Wanted, 20 a year: the housing for the non-driven end of a tiller rotor. It bolts to the outside of a 6 mm side plate, which has a 70.4 mm hole and four M10 threads on an 88 mm square round the shaft's axis. It holds a self-aligning bearing, 35 × 72 × 23 mm, whose inner face normally lies 10 mm outside the plate. The welded frame may be 2 mm off in length either way, and the bearing must follow. Inboard of it runs a 45 × 62 × 8 mm shaft seal; outboard a cap closes the end, held only by its spigot, which is 80.09 mm across, 5 mm long and pressed in. The radial load reaches 2 kN when the tail rides up on a stone. At full depth the housing ploughs through wet sand.

Seal, bearing and cap must share one axis, so all their seats are turned in one piece of S355 bar. The flange is then milled to 120 mm square and drilled for the four M10 bolts. At 20 a year a casting pattern wouldn't pay.

A 70 mm spigot, 6 mm long, centres the housing in the plate, and its bore takes 5 of the seal's 8 mm inside the plate's thickness. This keeps the part short: it stands out only 40 mm.

The 72 mm seat runs from 8 to 34 mm outside the plate. The 23 mm bearing can shift 2 mm inward to the shoulder or 2 mm outward to the cap. No circlip fixes it, so an inexact frame doesn't load it sideways. For this the outer ring must slide, so the seat is bored to 72 H7; the program draws the nominal size only. The cap's seat is 80 H7, which leaves its spigot 0.06 to 0.09 mm of press.

The boss is 94 mm across, with 11 mm of wall round the bearing and 7 mm round the cap. The flange is 12 mm thick. A powder coat keeps rust off the outside, but at full depth the sand soon scours it off in front. From then on the steel wears too, so the wall round the cap must be measured at each service, across the boss from front to back. At 91 mm, 4 of the wall's 7 mm are left in front, and the housing must be replaced; even worn so all round, it would keep about four fifths of its grip on the cap.

CAD program (build123d, mm):

```python
"""Rotor housing. From the side plate's face outward: seats for the 45 x 62 seal, the self-aligning 2207 bearing and the cap."""

from math import cos, radians, sin
from build123d import *

CLEAR = {3: 3.4, 4: 4.5, 5: 5.5, 6: 6.6, 8: 9, 10: 11, 12: 13.5, 16: 17}
SIDE_T = 6
HOUSING_SIZE = 120
HOUSING_BOLTS = 88
HOUSING_BOSS = 94
HOUSING_H = 40
ROTOR_BEARING = (35, 72, 23)
FREE_SEAT = 8
HOUSING_T = 12


def lathe(points):
    """A half section (radius, z) to revolve about Z; a point's third number chamfers that corner."""
    corners = []
    for before, p, after in zip(points[-1:] + points[:-1], points, points[1:] + points[:1]):
        here = Vector(*p[:2])
        corners += [here + (Vector(*q[:2]) - here).normalized() * p[2] for q in (before, after)] if len(p) > 2 else [here]
    with BuildSketch(Plane.XZ) as sketch:
        Polygon(*[(c.X, c.Y) for c in corners], align=None)
    return sketch.sketch


def polar(origin, radius, angle):
    return origin[0] + radius * cos(radians(angle)), origin[1] + radius * sin(radians(angle))


def circle_of(pitch_d, count, start=0, centre=(0, 0)):
    return [polar(centre, pitch_d / 2, start + 360 * k / count) for k in range(count)]


def bores(points, d, plane=Plane.XY):
    """Circles to cut holes with."""
    with BuildSketch(plane) as sketch:
        with Locations(*[tuple(p[:2]) for p in points]):
            Circle(d / 2)
    return sketch.sketch


boss, seat, cap = HOUSING_BOSS / 2, ROTOR_BEARING[1] / 2, HOUSING_H - 6
with BuildPart() as housing:
    revolve(lathe([(31, -SIDE_T, 0.5), (35, -SIDE_T, 0.5), (35, 0), (78, 0), (78, HOUSING_T), (boss, HOUSING_T), (boss, HOUSING_H, 1), (40, HOUSING_H, 1), (40, cap), (seat, cap, 0.5), (seat, FREE_SEAT), (29, FREE_SEAT), (29, 3), (31, 3)]), Axis.Z)
    Box(HOUSING_SIZE, HOUSING_SIZE, 200, mode=Mode.INTERSECT)
    extrude(bores(circle_of(HOUSING_BOLTS * 2 ** 0.5, 4, 45), CLEAR[10]), HOUSING_T, mode=Mode.SUBTRACT)

result = housing.part
```
